Inside each wing of a drone, a metal fitting receives the rear fastening of the rotor boom that hangs below. 300 a year.

Datum: the boom's mating face, on the axis of its M6 thumb screw; z up, x aft. The screw comes down from above the wing. A round pilot, 9.94 across and 4 high, stands on the boom's face and takes sideways load. The boom's other pilot, 177 mm ahead, already fixes its position, and that distance may be out by 0.3 mm either way. Any boom has to fit any wing of its hand.

Two upright ribs, 2 thick, pass with inner faces 14.2 apart. They can be cut to suit. The upper skin, 0.8 thick, has its inside at z 11.3 over the screw and falls 0.2 per mm aft; its hole is 12.3. The screw's head should bear just above the skin.

Load: 380 N up or 340 N down. Outdoor use.

Load that reverses shouldn't hang on glue. So the fitting is an upside-down T: its foot is 18.2 mm wide, 24 mm long and 5 mm high, and goes through a slot in each rib. 380 N over two bearing faces of 24 × 2 mm is 4 MPa.

Above the foot the body narrows to 14 mm, to stand between the ribs with 0.1 mm of glue a side. It stops at 8 mm, under the skin's low rear end. A 12 mm neck goes on through the skin to just under 14 mm, where the screw's head bears. The bore is 6.6 mm.

The recess for the pilot is 10 mm wide and 10.6 mm long. Across the boom it fits closely and aims it; along the boom it floats 0.3 mm each way, so spacing errors don't matter. It is 4.3 mm deep, so the faces meet before the pilot bottoms, and a 0.5 mm chamfer leads it in.

I mill it from 6061 bar in two set-ups.

The part in CadQuery (millimetres):

```python
"""Rear hardpoint."""

import cadquery as cq

FIT = 0.1  # glue line a side in slots and seats
THIN = 2
SADDLE_PILOT = (10, 4)
LEAD_IN = 0.5
PILOT_FLOAT = 0.3  # each way along the boom, of the rear pilot in its recess
HEX = 14  # across the flats of a hardpoint, and between the ribs that hold it
HARDPOINT_NECK = 12
HARDPOINT_BORE = 6.6
length, tenon = 24, 5  # length, and height of the tenons that go through both boom ribs
shoulder, top = 8, 13.9  # heights above the saddle: under the skin, and of the neck that comes up through it

OVER_RIBS, RECESS_DEPTH = HEX + 2 * (FIT + THIN), SADDLE_PILOT[1] + 0.3

# A section from z = 0 to the shoulder, then a round neck that comes up through the skin.
neck = cq.Workplane("XY").circle(HARDPOINT_NECK / 2).extrude(top).faces(">Z").edges().chamfer(0.4)
body = (
    cq.Workplane("XY")
    .rect(length, HEX)
    .extrude(shoulder)
    .union(cq.Workplane("XY").rect(length, OVER_RIBS).extrude(tenon))
    .union(neck)
    .cut(cq.Workplane("XY").circle(HARDPOINT_BORE / 2).extrude(top))
)

# The rear recess is oblong and aims the boom, so any boom fits its wing.
size = SADDLE_PILOT[0]
recess = cq.Workplane("XY").slot2D(size + 2 * PILOT_FLOAT, size).extrude(RECESS_DEPTH)

result = (
    body.cut(recess)
    .faces("<Z")
    .edges(cq.selectors.BoxSelector((-size, -6, -1), (size, 6, 1)))
    .chamfer(LEAD_IN)
)
```
